Beside a floor track runs a steel shelf for a cable chain, and three supports a track, 900 a year, must carry it from the track's girder. Measured outward from the girder's side and up from the floor, the girder offers a flat face from 78 to 222 mm high, and the 100 mm wide shelf is centred 220 mm out with its underside at 379 mm. A carriage on rollers sweeps the space between, from 8 to 160 mm out and down to 150 mm high; each support bears about 110 N of shelf and chain, indoors.

The carriage forbids a straight strut, so the support goes under it and then up: an L, laser cut in one piece from 12 mm S235 plate. Welded from two bars it would need a joint just at the corner.

The lower leg lies between 85 and 145 mm high. That keeps it on the girder's flat face for welding and 5 mm below the rollers. The upright starts 180 mm out, 20 mm clear of the carriage, and its 80 mm width carries most of the shelf's.

The load is small: 110 N × 220 mm = 24 Nm, which on the 12 x 60 mm leg makes 3.4 MPa. Strength therefore doesn't set the thickness. The inside corner has a 20 mm radius and the outside one 50 mm. Tumbling breaks the cut edges before welding.

CAD program (CadQuery, mm):

```python
"""Shelf arm. Y runs outward from the track's middle, with the girder's side at 400; Z runs up from the floor."""

import cadquery as cq

GIRDER_Y, GIRDER_W = 340, 120
CHAIN_Z, CHAIN_FAR = 389, 620
SHELF_T = 10

root, top, inner, outer = GIRDER_Y + GIRDER_W / 2, CHAIN_Z - SHELF_T, CHAIN_FAR - 40, CHAIN_FAR + 40

result = (
    cq.Workplane("YZ")
    .workplane(offset=-6)
    .polyline([(root, 85), (outer, 85), (outer, top), (inner, top), (inner, 145), (root, 145)])
    .close()
    .extrude(12)
    .edges(cq.selectors.NearestToPointSelector((0, outer, 85)))
    .fillet(50)
    .edges(cq.selectors.NearestToPointSelector((0, inner, 145)))
    .fillet(20)
)
```
